The rear of a finger clip's lower shell is open from above, so that battery wires can be soldered there. This part closes it, and the upper half lands on it at full opening.

Measured from the hinge axis, rearward and downward:
- The upper half lands on a plane that starts at the axis and falls 13° to the rear.
- The shell is 32 mm wide, ends 20.5 mm back with rounded corners, and has 1.4 mm walls. From 5.5 mm back they stop 1.1 mm below that plane.
- Two shelves have their undersides 8.5 mm down. Each has a notch 2.4 mm wide, centred 14 mm back, with its outer edge 12.3 mm from the centreline.
- Soldered wires reach up to 4.7 mm down, 15 mm back.
- During assembly two spring coils, Ø7.7, lie 5 mm back, 9.4 to 12 mm from the centreline.
- A 1 mm neck cord leaves at the rear centre.
- Landing load: up to 70 N. Yearly: 300,000.

The landing plane fixes the top face, and the walls' height leaves 1.1 mm for a plate. I mould it in ABS, because the two hooks underneath must spring.

Each hook drops through a shelf's notch, bends 0.4 mm and catches below. The barb's back slopes, so it pulls tight even if the shelf's height varies. Two keys just inside the side walls keep the cover from shifting.

The front edge has two notches, 2.2 mm deep, where the spring coils lie back until the upper half is on. A slot at the rear, 2.2 mm wide, lets the cord out.

Under a 70 N landing the plate bears on the shell's walls, but the load can gather on its thin rear edge. I estimate that this edge may yield from about 28 N, so it has to be tested first. A thicker plate would foul the wires or need lower walls.

The model, in CadQuery:

```python
"""Contact cover. The hinge axis runs along y at x = HINGE_X, z = SEAM; the rear points to -x, and z points up."""

from math import radians, sqrt, tan
import cadquery as cq

LENGTH, WIDTH, WALL, PLATE = 58, 32, 1.4, 1.1
TAIL_R = 50
LOWER_CORNER = 9.5
SEAM = 17.7
CROWN = 34.9
DRAFT = 0.6
EDGE_R = 0.4
PLAY = 0.1
RUN = 0.2
BED = 4.5
DECK = SEAM - BED
HINGE_X = -8.5
LOWER_WEDGE = 13
PIN_END = 9
CHEEK_Y = 12.4
WIRE = 0.7
COIL_R = 3.5
FOOT = 4.5
HOOK_T = 0.9
BARB = 0.5
BARB_H = 1.4
BARB_BACK = 0.2
DECK_X = -16.2
LID_X = -15
LID_HOOK_X = -22.5
LID_HOOK_Y = 12.2
LID_HOOK_W = 2.2
LUG_Z = 9.2
KEY_L = 3.2
EYE_W = 2.2


def outline(corner):
    """The rear of the body seen from above, with that radius at its corners."""
    half, tail_x = WIDTH / 2, TAIL_R - LENGTH / 2
    corner_x = tail_x - sqrt((TAIL_R - corner) ** 2 - (half - corner) ** 2)
    scale = TAIL_R / (TAIL_R - corner)
    end_x, end_y = tail_x + (corner_x - tail_x) * scale, (half - corner) * scale
    return (
        cq.Workplane("XY", origin=(0, 0, LUG_Z))
        .moveTo(HINGE_X, -half)
        .lineTo(HINGE_X, half)
        .lineTo(corner_x, half)
        .tangentArcPoint((end_x, end_y), relative=False)
        .threePointArc((-LENGTH / 2, 0), (end_x, -end_y))
        .tangentArcPoint((corner_x, -half), relative=False)
        .close()
    )


def rib(x0, x1, y0, y1, root, tip, angle=DRAFT):
    """A block drawn up or down from one height to another, narrowing as it goes."""
    return (
        cq.Workplane("XY", origin=((x0 + x1) / 2, (y0 + y1) / 2, root))
        .rect(abs(x1 - x0), abs(y1 - y0))
        .extrude(tip - root, taper=angle)
    )


def both_sides(shape):
    return shape.mirror("XZ", union=True)


def below_wedge(front, drop=0):
    """The space behind front and below a face of the gap behind the hinge."""
    def height(x):
        return SEAM - drop + (x - HINGE_X) * tan(radians(LOWER_WEDGE))

    return (
        cq.Workplane("XZ")
        .polyline([(-LENGTH, 0), (front, 0), (front, height(front)), (-LENGTH, height(-LENGTH))])
        .close()
        .extrude(WIDTH, both=True)
    )


def hook(x, y, width, catch, root):
    """A snap arm that hangs from root with its outer face at y; the barb's sloping back takes up the scatter of the catch's height."""
    arm = (
        cq.Workplane("YZ", origin=(x, 0, 0))
        .polyline([
            (y - HOOK_T, catch - BARB_H), (y - PLAY, catch - BARB_H),
            (y + BARB, catch - 2 * BARB_BACK), (y + BARB, catch - BARB_BACK),
            (y, catch), (y, root), (y - HOOK_T - PLAY, root),
        ])
        .close()
        .extrude(width / 2, both=True)
    )
    return arm.intersect(rib(x - width / 2, x + width / 2, 0, WIDTH, root, 0))


def make_contact_cover():
    lid = outline(LOWER_CORNER).extrude(CROWN - LUG_Z, taper=DRAFT)
    lid = lid.intersect(below_wedge(LID_X))
    lid = lid.faces(">Z").edges("not >X").fillet(EDGE_R)
    lid = lid.cut(below_wedge(0, PLATE))
    lid = lid.cut(rib(-LENGTH, -LENGTH / 2 + 3, -EYE_W / 2, EYE_W / 2, LUG_Z, SEAM, 0))
    # Notches, where the springs lie back until the jaws are nested
    lid = lid.cut(both_sides(rib(HINGE_X - FOOT - COIL_R - WIRE, 0, PIN_END, CHEEK_Y, LUG_Z, SEAM, 0)))
    # Hooks, and keys that fit inside the shell's walls
    key_y, key_x = WIDTH / 2 - WALL - RUN, DECK_X - PLAY
    lid = lid.union(both_sides(hook(LID_HOOK_X, LID_HOOK_Y, LID_HOOK_W, LUG_Z, DECK + 0.8)))
    lid = lid.union(both_sides(rib(key_x - KEY_L, key_x, key_y - HOOK_T, key_y, DECK + 1.8, DECK)))
    return lid


result = make_contact_cover()
```
